In each shin of a small biped two servos must be held together as one block, with a sheet frame outside them. This piece fills the 4.5 mm between the servos' flanges and the frame; there is one on each side of both legs, so 80 a year.

From the knee axis, y backward and z up, the knee servo offers M2 holes at y = ±15, z = -30.5. The ankle servo offers them at y = -30.5 and -14.5, z = -43, and at y = -14.5, z = -73; the frame is screwed through these three. Each servo has a raised middle 20 mm wide: the knee's runs down to z = -32, the ankle's forward along z = -58 to y = -32. A 22 mm horn turns at y = 0, z = -58, and a cover passes at y = -40. The knee stalls at 2.5 N m, shared by two spacers.

At stall each spacer passes 1.25 N m. Over knee screws 30 mm apart that is 42 N a screw, which a solid 4.5 mm plate of sintered PA12 can take. Its thickness is the gap itself, so the frame lies flat on it.

The outline wraps round both raised middles with 0.4 mm of room and keeps clear of the ankle's horn. The knee screws' holes are countersunk from both faces, so the heads lie flush and one shape serves left and right. The other three holes are plain 2.4 mm: long screws pass through frame and spacer into the ankle servo and clamp all three together.

CAD program (CadQuery, mm):

```python
"""Shin spacer. Ties the knee servo to the ankle servo and carries the shin frame."""

import cadquery as cq

M2_FREE = 2.4
M2_SUNK = 4.5
HEAVY_SIDE = 15
FLANGE = 16
SPAN = 20.5
CROWN_W, CROWN_END = 20, 32
ROWS = (6.5, 14.5, 22.5, 30.5)  # flange holes, from the axis
CRANK_Z = -58

KNEE_SCREWS = [(HEAVY_SIDE, -ROWS[3]), (-HEAVY_SIDE, -ROWS[3])]
SHIN_FRAME_SCREWS = [
    (-ROWS[3], CRANK_Z + HEAVY_SIDE),
    (-ROWS[1], CRANK_Z + HEAVY_SIDE),
    (-ROWS[1], CRANK_Z - HEAVY_SIDE),
]

t, c = SPAN - FLANGE, CROWN_W / 2 + 0.4

# (y, z) is a corner and (y, z, r) a rounded one
outline = [
    (18.3, -26.5, 2),
    (c, -26.5),
    (c, -CROWN_END - 0.4),
    (-c, -CROWN_END - 0.4),
    (-c, -26.5),
    (-19, -26.5, 2),
    (-38.5, -41, 3),
    (-38.5, CRANK_Z - 18, 3),
    (-10, CRANK_Z - 18, 2),
    (-10, CRANK_Z - c),
    (-CROWN_END - 0.4, CRANK_Z - c),
    (-CROWN_END - 0.4, CRANK_Z + c),
    (-8, CRANK_Z + c),
    (-2, CRANK_Z + 14, 4),
    (18.3, -38, 3),
]

spacer = cq.Workplane("YZ").polyline([p[:2] for p in outline]).close().extrude(t / 2, both=True)
for y, z, *r in outline:
    if r:
        spacer = spacer.edges(cq.selectors.NearestToPointSelector((0, y, z))).fillet(r[0])

spacer = (
    spacer.faces(">X").workplane(origin=(0, 0, 0))
    .pushPoints(SHIN_FRAME_SCREWS)
    .hole(M2_FREE)
)

# Holes for countersunk M2 screws, sunk from both faces
for side in (">X", "<X"):
    spacer = (
        spacer.faces(side).workplane(origin=(0, 0, 0))
        .pushPoints(KNEE_SCREWS)
        .cskHole(M2_FREE, M2_SUNK, 90)
    )

result = spacer
```
